Five motors lie in open pockets in a housing inside a prosthetic palm, flush with its underside. Close that side, so that the motors stay in and no slack cord can leave its drum.

Datum: the housing's underside, midway between the wrist pivots; X thumb, Y fingers. Its outline: (−22.7,−3) (22.7,−3) (22.7,3.5) (27.2,13) (31.5,36) (34.6,58) (34.6,75) (−16,75) (−33.5,66) (−33.5,48) (−29.3,27) (−24.8,7) (−22.7,3.5). The palm's floor is 2.5 mm below, with 2.5 mm more at the M2 inserts: (−17,43.6) (22,53) (22,39) (−20.6,19.6).

Drums are 11 mm across the rims and 8.2 mm long, axes along X, 5 mm inside the housing. Centres: (26.1,67) (9.6,34.2) (−14.5,5) (−25.1,53) (19.1,19.6). Round each is a pocket 9 mm long and 13.6 mm wide, which narrows 1 mm short of the axis. The cord is 0.8 mm thick.

A stalled motor, 12 mm wide, twists with 0.2 N m. Yearly need: 50.

A stalled motor pushes on the cover with about 0.2 / 0.012 = 17 N at one edge. A 2 mm plate on four screws takes that and leaves 0.5 mm to the palm's floor. It is printed in PETG on its flat side, with everything else standing up from it, so it needs no support.

The cords shape the upper side. Under each drum stands a cradle 8.6 mm long and 13.2 mm wide, which enters the housing's pocket with 0.2 mm of play a side. Its hollow has a radius of 5.8 mm, 0.3 mm more than the drum's rim. That is less than half the cord's thickness, so a loose turn can't slip past the rim.

The cradles end 1.2 mm below the drum's axis, just short of where the pocket narrows. Their upper edges have 0.4 mm chamfers to find the pockets. Under the drums the plate is still 1.2 mm thick. The screw holes are 2.4 mm.

CAD program (CadQuery, mm):

```python
"""Retaining plate. It holds the motors in their pockets, and its cradles close the spools' chambers.
Z = 0 is its outer face, 2 mm below the housing's underside; Z points into the housing."""

import cadquery as cq

HOUSING = [(-22.7, -3), (22.7, -3), (22.7, 3.5), (27.2, 13), (31.5, 36), (34.6, 58), (34.6, 75), (-16, 75), (-33.5, 66), (-33.5, 48), (-29.3, 27), (-24.8, 7), (-22.7, 3.5)]
PLATE_T = 2
MOTOR_H = 10
MOTOR_Z = -8
HOUSING_BOTTOM = MOTOR_Z - MOTOR_H / 2
MOTORS = {"Index": (28, 67, 1), "Middle": (11.5, 34.2, 1), "Ring": (-16.4, 5, -1), "Little": (-27, 53, -1), "Thumb": (21, 19.6, 1)}  # x of the cord, y of the shaft, the way it points
SPOOL_D = 11
HUB_L = 4.6
DRUM_L = 2.8
FLANGE_T = 0.8
SPOOL_GAP = 1.8
RIM_L = HUB_L + DRUM_L + FLANGE_T
SPOOL_END_PLAY = 0.4
PLATE_HOLE = 2.4
SPOOL_PLAY, CRADLE_W, CRADLE_DROP, CRADLE_PLAY, CRADLE_LEAD_IN = 0.3, 13.2, 1.2, 0.2, 0.4  # a cradle's horns end CRADLE_DROP below the shaft
CHAMBER_R, CHAMBER_L = SPOOL_D / 2 + SPOOL_PLAY, RIM_L + 2 * SPOOL_END_PLAY
CORD_AT = SPOOL_GAP + HUB_L + DRUM_L / 2  # from the gearbox's face
PLATE_SCREWS = [(-17, 43.6), (22, 53), (22, 39), (-20.6, 19.6)]


shaft_z = MOTOR_Z - HOUSING_BOTTOM + PLATE_T
chambers = [(x + side * (SPOOL_GAP + RIM_L / 2 - CORD_AT), y) for x, y, side in MOTORS.values()]
plate = (
    cq.Workplane("XY")
    .polyline(HOUSING)
    .close()
    .pushPoints(PLATE_SCREWS)
    .circle(PLATE_HOLE / 2)
    .extrude(PLATE_T)
    .pushPoints(chambers)
    .rect(CHAMBER_L - 2 * CRADLE_PLAY, CRADLE_W)
    .extrude(shaft_z - CRADLE_DROP)
    .edges(">Z")
    .chamfer(CRADLE_LEAD_IN)
)
for x, y in chambers:
    chamber = cq.Workplane("YZ", origin=(x, y, shaft_z)).circle(CHAMBER_R).extrude(CHAMBER_L / 2, both=True)
    plate = plate.cut(chamber)

result = plate
```
